- Lower half of a drifting buoy's 200 mm spherical hull. Two a year.
- Datum: sphere's centre, z up, angles from +x.
- Upper half: 222 mm flange, eight M5 bolts on a 210 mm circle from 30°, 182 mm bore, 6 mm key at 90°; 184 × 4 mm O-ring between.
- Drogue: four 5 mm lines at 30°, 120°, 210°, 300°, up to 15° off vertical; 200 N on any one.
- Water probe on the axis, tip in sea water: 6 mm sheath, bare for 26.5 mm, then an 8 × 15 mm collar; a 6 × 2 mm O-ring seals on the bare sheath.
- Battery deck at z −62, centre hole 16 mm; M3 at (58, 5), (47, −35), (−52, 27), (−58, −5).
- Ballast at z −82: 90 × 8 mm, bore 23 mm, M3 on a 22 mm radius at the lines' angles, notched to 18 mm radius 48.8 mm out.
- Heat-set inserts, M3 × 5.7 mm, for the deck's and the ballast's screws.
- Sea water to 5 m.
- Stands on a deck leaning 15°; centre of mass at z −23.

The drogue, the probe and the seam all load this one piece, and two a year pay for no mould. Sintered PA12 forms the dishes and ducts without a tool; epoxy closes its pores before painting.

- **Wall:** 4 mm. At 5 m it carries 0.05 × 100 / (2 × 4) = 0.6 MPa.
- **Seam:** a 181 mm lip enters the 182 mm bore, with a notch for the key. The groove is 3.1 mm deep and squeezes the ring by 22 %. A shallow channel outside it takes sealant.
- **Eyes:** each line is hitched round a bar with a 9 mm waist, across a flared dish. Over 23 mm, with fixed ends, 200 N gives 8 MPa. The lip is rounded for the line.
- **Foot:** 60 mm across with a 2 mm edge radius; it tips at atan(28 / 77), about 20°.
- **Probe:** the tip rests on a bar across a flooded pocket, which four ducts vent. Above it are an O-ring seat and a potting well 30 mm deep, whose 14 mm neck passes the deck.

CAD program (CadQuery, mm):

```python
"""Lower shell."""

import math
import cadquery as cq

HULL_R = 100
UPPER_WALL = 4
LOWER_WALL = 4
FLANGE_D = 222
FLANGE_T = 5
SEAM_CHAMFER = 1.5
BOLT_CIRCLE_D = 210
BOLT_COUNT = 8
FIRST_BOLT = 30
BOLT_HOLE_D = 5.8  # ISO 273 coarse
LEAD_IN = 0.5
RIM_BORE_R = 91
RIM_H = 6
RIM_FOOT_Z = -10
ORING_BORE = 184
ORING_CORD = 4  # soft, 50 Shore A, so that it follows a printed face and 1.3 kN closes the flange
GROOVE_W = 5.6
GROOVE_DEPTH = 3.1  # squeezes the cord by 22 %, by 15 to 30 % over the print's scatter, and it fills 72 % of the groove
ORING_R = (ORING_BORE + ORING_CORD) / 2
CHANNEL_R = 99.5
CHANNEL_W = 3
CHANNEL_DEPTH = 0.8
LIP_PLAY = 0.5
LIP_OUTER_R = RIM_BORE_R - LIP_PLAY
LIP_INNER_R = 88
LIP_H = 4
KEY_AZIMUTH = 90
KEY_W = 6
FOOT_D = 60  # flat, so that the buoy stands on a deck that leans by 19 degrees
FOOT_EDGE_R = 2
CENTRE_Z = HULL_R
SOLE_Z = -82
POCKET_D = 20
POCKET_TOP_Z = -86
FLOOD_DUCT_D = 5
EYE_COUNT = 4
FIRST_EYE = 30
EYE_POLAR = 32
EYE_CENTRE_R = 92
EYE_BAR_D = (9, 11)  # waist, ends
EYE_BAR_L = 27
EYE_DISH_R = 11
EYE_FLARE = 15
EYE_LIP_R = 2.5
BALLAST_SCREW_R = 22
PROBE_HOLE_D = 6.8
PROBE_STOP = (5, 2.5)
PROBE_SEAT_D = 9.2  # squeezes the cord by 20 %
PROBE_SEAT_DEPTH = 2.6
WELL_D = 11
WELL_Z = (-81, -51)
WELL_BOSS_D = 22
WELL_NECK_D = 14  # passes the battery deck's hole and stands up between the battery packs on it
WELL_TAPER_Z = (-73, -64)
DECK_HOLE_DEPTH = 7.5
HULL_BOSS_D = 11
PLATFORM_Z = -62
PLATFORM_SCREWS = ((58, 5), (47, -35), (-52, 27), (-58, -5))  # uneven, so that it fits one way only


def polar(radius, azimuth, z=0):
    return cq.Vector(radius * math.cos(math.radians(azimuth)), radius * math.sin(math.radians(azimuth)), z)


def chord(radius, z):
    """Radius of a sphere's section at height z."""
    return math.sqrt(radius**2 - z**2)


BOLTS = [polar(BOLT_CIRCLE_D / 2, FIRST_BOLT + k * 360 / BOLT_COUNT) for k in range(BOLT_COUNT)]
EYE_AZIMUTHS = [FIRST_EYE + k * 360 / EYE_COUNT for k in range(EYE_COUNT)]
EYES = [polar(EYE_CENTRE_R * math.sin(math.radians(EYE_POLAR)), azimuth, -EYE_CENTRE_R * math.cos(math.radians(EYE_POLAR))) for azimuth in EYE_AZIMUTHS]
BALLAST_SCREWS = [polar(BALLAST_SCREW_R, azimuth) for azimuth in EYE_AZIMUTHS]


def eye_dish(wall=0):
    """The room round an eye's bar, which flares downward; with wall, the pad that covers it inside the hull."""
    radius = EYE_DISH_R + wall
    shoulder = polar(radius, EYE_FLARE)
    mouth = shoulder + polar(2 * radius, EYE_FLARE - 90)
    return (
        cq.Workplane("XZ")
        .moveTo(0, radius)
        .radiusArc((shoulder.x, shoulder.y), radius)
        .lineTo(mouth.x, mouth.y)
        .lineTo(0, mouth.y)
        .close()
        .revolve(360, (0, 0), (0, 1))
    )


def eye_bar():
    """A round bar along y, whose waist keeps the line in its middle."""
    waist, end, half = EYE_BAR_D[0] / 2, EYE_BAR_D[1] / 2, EYE_BAR_L / 2
    return (
        cq.Workplane("XY")
        .moveTo(end, -half)
        .threePointArc((waist, 0), (end, half))
        .lineTo(0, half)
        .lineTo(0, -half)
        .close()
        .revolve(360, (0, 0), (0, 1))
    )


def at_eyes(part):
    """The part in the middle of each drogue eye, with x outward and z up."""
    places = [cq.Location(eye, cq.Vector(0, 0, 1), azimuth) for eye, azimuth in zip(EYES, EYE_AZIMUTHS)]
    return cq.Workplane(obj=cq.Compound.makeCompound([part.val().moved(place) for place in places]))


def sole_bosses():
    """What stands up round the sole: a pad over each eye, and the bosses under the battery platform."""
    return (
        cq.Workplane("XY", origin=(0, 0, PLATFORM_Z))
        .pushPoints(PLATFORM_SCREWS)
        .circle(HULL_BOSS_D / 2)
        .extrude(-HULL_R)
        .union(at_eyes(eye_dish(LOWER_WALL)))
        .intersect(cq.Workplane("XY").sphere(HULL_R - LOWER_WALL / 2).rotate((0, 0, 0), (0, 1, 0), 90))
    )


def insert_d(thread_d):
    return thread_d + 1


def ring(radius, width, depth):
    """A groove's room, down from the seam."""
    return cq.Workplane("XY").circle(radius + width / 2).circle(radius - width / 2).extrude(-depth)


def deck_holes(points, z):
    return cq.Workplane("XY", origin=(0, 0, z)).pushPoints(points).circle(insert_d(3) / 2).extrude(-DECK_HOLE_DEPTH)


inner_r, foot_r, flange_r = HULL_R - LOWER_WALL, FOOT_D / 2, FLANGE_D / 2
shell = (
    cq.Workplane("YZ")
    # Pocket and foot
    .moveTo(0, POCKET_TOP_Z)
    .lineTo(POCKET_D / 2, POCKET_TOP_Z)
    .lineTo(POCKET_D / 2, -CENTRE_Z)
    .lineTo(foot_r - FOOT_EDGE_R, -CENTRE_Z)
    .radiusArc((foot_r, -CENTRE_Z + FOOT_EDGE_R), -FOOT_EDGE_R)
    .lineTo(foot_r, -chord(HULL_R, foot_r))
    # Skin
    .radiusArc((chord(HULL_R, FLANGE_T), -FLANGE_T), -HULL_R)
    # Rim
    .lineTo(flange_r, -FLANGE_T)
    .lineTo(flange_r, -SEAM_CHAMFER)
    .lineTo(flange_r - SEAM_CHAMFER, 0)
    .lineTo(LIP_OUTER_R, 0)
    .lineTo(LIP_OUTER_R, LIP_H - 2 * LEAD_IN)
    .lineTo(LIP_OUTER_R - 2 * LEAD_IN, LIP_H)
    .lineTo(LIP_INNER_R, LIP_H)
    .lineTo(LIP_INNER_R, -RIM_H)
    .lineTo(chord(inner_r, RIM_FOOT_Z), RIM_FOOT_Z)
    # Wall, sole and well
    .radiusArc((chord(inner_r, SOLE_Z), SOLE_Z), inner_r)
    .lineTo(WELL_BOSS_D / 2, SOLE_Z)
    .lineTo(WELL_BOSS_D / 2, WELL_TAPER_Z[0])
    .lineTo(WELL_NECK_D / 2, WELL_TAPER_Z[1])
    .lineTo(WELL_NECK_D / 2, WELL_Z[1])
    .lineTo(0, WELL_Z[1])
    .close()
    .revolve(360, (0, 0), (0, 1))
)
# O-ring groove, and outside it the channel that gives the sealant its thickness
shell = shell.cut(ring(ORING_R, GROOVE_W, GROOVE_DEPTH)).cut(ring(CHANNEL_R, CHANNEL_W, CHANNEL_DEPTH))
key = (
    cq.Workplane("XY")
    .box(2 * UPPER_WALL, KEY_W + 2 * LIP_PLAY, LIP_H, centered=(True, True, False))
    .translate((LIP_INNER_R, 0, LEAD_IN))
    .rotate((0, 0, 0), (0, 0, 1), KEY_AZIMUTH)
)
shell = shell.cut(key)
shell = shell.cut(cq.Workplane("XY").pushPoints(BOLTS).circle(BOLT_HOLE_D / 2).extrude(-2 * FLANGE_T))
shell = shell.union(sole_bosses())
shell = shell.cut(deck_holes(PLATFORM_SCREWS, PLATFORM_Z)).cut(deck_holes(BALLAST_SCREWS, SOLE_Z))
# Drogue eyes
shell = (
    shell.cut(at_eyes(eye_dish()))
    .edges("not %CIRCLE")
    .filter(lambda edge: abs(edge.positionAt(0.5).Length - HULL_R) < 0.01)
    .fillet(EYE_LIP_R)
)
shell = shell.union(at_eyes(eye_bar()))
# Potting well, the O-ring's seat in its floor, the probe's hole, and the bar on which its tip rests
shell = (
    shell.copyWorkplane(cq.Workplane("XY", origin=(0, 0, WELL_Z[1])))
    .cboreHole(PROBE_HOLE_D, WELL_D, WELL_Z[1] - WELL_Z[0], WELL_Z[1] - POCKET_TOP_Z)
    .copyWorkplane(cq.Workplane("XY", origin=(0, 0, WELL_Z[0])))
    .cskHole(PROBE_SEAT_D, PROBE_SEAT_D + 2 * LEAD_IN, 90, PROBE_SEAT_DEPTH)
)
shell = shell.union(
    cq.Workplane("XY", origin=(0, 0, -CENTRE_Z)).box(POCKET_D + LOWER_WALL, *PROBE_STOP, centered=(True, True, False))
)
# Ducts between the eyes, which let the air out of the pocket
duct = cq.Workplane("YZ", origin=(0, 0, POCKET_TOP_Z - FLOOD_DUCT_D / 2 - LEAD_IN)).circle(FLOOD_DUCT_D / 2).extrude(HULL_R)
for azimuth in EYE_AZIMUTHS:
    shell = shell.cut(duct.rotate((0, 0, 0), (0, 0, 1), azimuth + 180 / EYE_COUNT))

result = shell
```
